This pinion turns a toy tractor's drive axle. Zero is the point where its upright axis crosses the axle's, at 90 degrees. It meshes with a nylon straight bevel of 18 teeth, module 0.75, pressure angle 25 degrees and profile shift -0.2, to reduce the speed 2:1.

Below you, the axle carries a shoulder 7.6 mm in diameter. Above you, the end of a nylon bush lies at 9.5 mm, with a 2.1 mm bore, and may take your thrust. The steel shaft comes down through it with a knurled 1.6 mm tip that should be gripped over 4.2 mm.

Torque is 14 mN m rated and 29 starting, at 200 rpm in both directions. The mesh must come right without shims. 30,000 a year, greased for life.

Nine teeth give the 2:1, with a shift of +0.2 to match the mate and thicken their roots. Acetal runs well against the nylon gear, and moulding makes teeth and bore in one go.

The teeth start 4.3 mm from the axle's axis, which clears the 3.8 mm radius of its shoulder by 0.5, and end at 7.1. At their mean radius of 2.85 mm, starting torque puts 29 / 2.85 = 10 N on them.

A 4.6 mm hub rises to 9.45 mm. The tooth load pushes the pinion away from the axle, closes the last 0.05 mm against the bush and so sets the mesh. That lifts the teeth's apex 0.05 mm off the axle's axis. At a pitch angle of 26.6 degrees it adds 2 x 0.05 x tan 25 x sin 26.6 = 0.02 mm to the 0.15 mm of backlash, which the mesh can bear without a shim. The blind hole is 1.55 mm wide and 4.2 deep, so the shaft bottoms in it. It reaches in among the teeth, but leaves about 1.2 mm of plastic under their roots.

The model, in CadQuery:

```python
"""Bevel pinion. The axle crosses its axis at z = 0."""

import math
import cadquery as cq

PRESS = 0.05
DRAFT = 1
PINION_BOSS = 9.5
SHIFT = 0.2
BEVEL_MODULE, BEVEL_ANGLE, BEVEL_BACKLASH, BEVEL_TEETH, CROWN_TEETH = 0.75, 25, 0.15, 9, 18
BEVEL_TOE, BEVEL_HEEL, BEVEL_TIP = 4.3, 7.1, 8.4  # the pinion's faces, from the axle, and its diameter
THRUST_GAP = 0.05  # from hub to bush as drawn, with the teeth's apex at z = 0; the bevels' own thrust closes it
SHAFT_TIP = 1.6
HUB_DEPTH = 4.2
GEAR_HUB = 5


def slope(length, angle=DRAFT):
    return length * math.tan(math.radians(angle))


def polar(radius, angle):
    return radius * math.cos(math.radians(angle)), radius * math.sin(math.radians(angle))


def half_section(*points):
    """What is revolved about z, as (diameter, height)."""
    return cq.Workplane("XZ").polyline([(diameter / 2, z) for diameter, z in points]).close()


def peg(diameter, start, end, draft=DRAFT):
    """A boss or a cored hole, which narrows from start to end."""
    return half_section(
        (0, start), (diameter, start), (diameter - 2 * slope(abs(end - start), draft), end), (0, end)
    ).revolve(360, (0, 0, 0), (0, 1, 0))


def blind_bore(diameter, mouth, floor):
    """A hole in which a shaft is pressed home, with a lead-in."""
    return half_section(
        (0, mouth),
        (diameter + 0.5, mouth),
        (diameter, mouth + math.copysign(0.3, floor - mouth)),
        (diameter, floor),
        (0, floor),
    ).revolve(360, (0, 0, 0), (0, 1, 0))


def bevel_teeth(teeth, mates, shift, z):
    """A straight bevel's spherical involutes, cut square to its axis at z from the apex, with a tooth on +x."""
    angle, pitch, cone = math.radians(BEVEL_ANGLE), math.atan2(teeth, mates), math.hypot(teeth, mates) / 2
    base = math.asin(math.sin(pitch) * math.cos(angle))
    root, tip = pitch + math.atan((shift - 1.25) / cone), pitch + math.atan((shift + 1) / cone)
    thickness = math.pi / 2 + 2 * shift * math.tan(angle) - BEVEL_BACKLASH / BEVEL_MODULE / 2

    def involute(lean):
        roll = math.acos(min(math.cos(lean) / math.cos(base), 1))
        return roll / math.sin(base) - math.atan(math.tan(roll) / math.sin(base))

    def flank(lean, tooth, side):
        half = thickness / teeth + involute(pitch) - involute(lean)
        return cq.Vector(*polar(abs(z) * math.tan(lean), 360 * tooth / teeth + side * math.degrees(half)), z)

    leans, edges = [root + (tip - root) * k / 6 for k in range(7)], []
    for k in range(teeth):
        edges += [
            cq.Edge.makeSpline([flank(lean, k, -1) for lean in leans]),
            cq.Edge.makeLine(flank(tip, k, -1), flank(tip, k, 1)),
            cq.Edge.makeSpline([flank(lean, k, 1) for lean in leans[::-1]]),
            cq.Edge.makeLine(flank(root, k, 1), flank(root, k + 1, -1)),
        ]
    return cq.Wire.assembleEdges(edges)


end = PINION_BOSS - THRUST_GAP
teeth = cq.Solid.makeLoft([bevel_teeth(BEVEL_TEETH, CROWN_TEETH, SHIFT, z) for z in (BEVEL_TOE, BEVEL_HEEL)], True)

result = (
    cq.Workplane(obj=teeth)
    .intersect(peg(BEVEL_TIP, BEVEL_HEEL + 0.1, 0))
    .union(peg(GEAR_HUB - 0.4, BEVEL_HEEL, end))
    .cut(blind_bore(SHAFT_TIP - PRESS, end, end - HUB_DEPTH))
)
```
